- Cross member at the root of a simulator's steering arm.
- It joins two steel uprights, each 40 mm wide and 60 deep, whose inner faces are 260 apart. Datum: midway between them.
- The arm, a 60 x 60 x 2 steel box tube, is welded to the middle of its front. It arrives 22° off square in the vertical plane, so its cut end is 60 wide and 65 high.
- Worst load: a rider getting out hangs 400 N on the wheel's near edge, 0.82 m in front. This repeats with every ride.
- Depth: no more than the uprights.
- Hidden behind a sheet cover, indoors.
- One a machine, 100 a year.

400 N at 0.82 m is about 330 N m at the arm's root. Over the arm's 65 mm height that becomes a pair of forces of about 5 kN, one pulling at the top and one pushing at the bottom. The danger is the beam's front wall bending under them.

I therefore choose box tube 80 high, 40 deep and 5 thick. With 10 mm corner radii its front is flat over only 60 mm, so the arm's upper and lower walls land on the corners, where the horizontal walls back them up.

Twisting is mild: half the moment goes to each upright, and 165,000 / (2 × 75 × 35 × 5) is about 6 MPa. The stress beside the arm's weld is higher, and its life is still to be tested.

The piece is S235 tube sawn square to 260 mm. It fills the gap between the uprights and is welded to both. Its 40 mm depth leaves 10 mm of each upright in front and behind for the welds.

The part in build123d (millimetres):

```python
"""Arm beam. It runs along z from upright to upright, with the datum at z = 0; x is up."""

import math
from build123d import *

BEAM = 40
ARM_BEAM_H, ARM_BEAM_WALL = 80, 5  # the arm's top and bottom land on the beam's corners
UPRIGHT_X = 150


def tan(degrees):
    return math.tan(math.radians(degrees))


w = ARM_BEAM_H
h = BEAM
wall = ARM_BEAM_WALL
start = BEAM / 2 - UPRIGHT_X
end = UPRIGHT_X - BEAM / 2
mitres = (0, 0)

with BuildPart() as tube:
    with BuildSketch(Plane.XY.offset(start - w)):
        if h is None:
            Circle(w / 2)
            Circle(w / 2 - wall, mode=Mode.SUBTRACT)
        else:
            RectangleRounded(w, h, 2 * wall)
            RectangleRounded(w - 2 * wall, h - 2 * wall, wall, mode=Mode.SUBTRACT)
    extrude(amount=end - start + 2 * w)
    split(bisect_by=Plane((0, 0, start), z_dir=(-tan(mitres[0]), 0, 1)), keep=Keep.TOP)
    split(bisect_by=Plane((0, 0, end), z_dir=(-tan(mitres[1]), 0, 1)), keep=Keep.BOTTOM)

result = tube.part
```
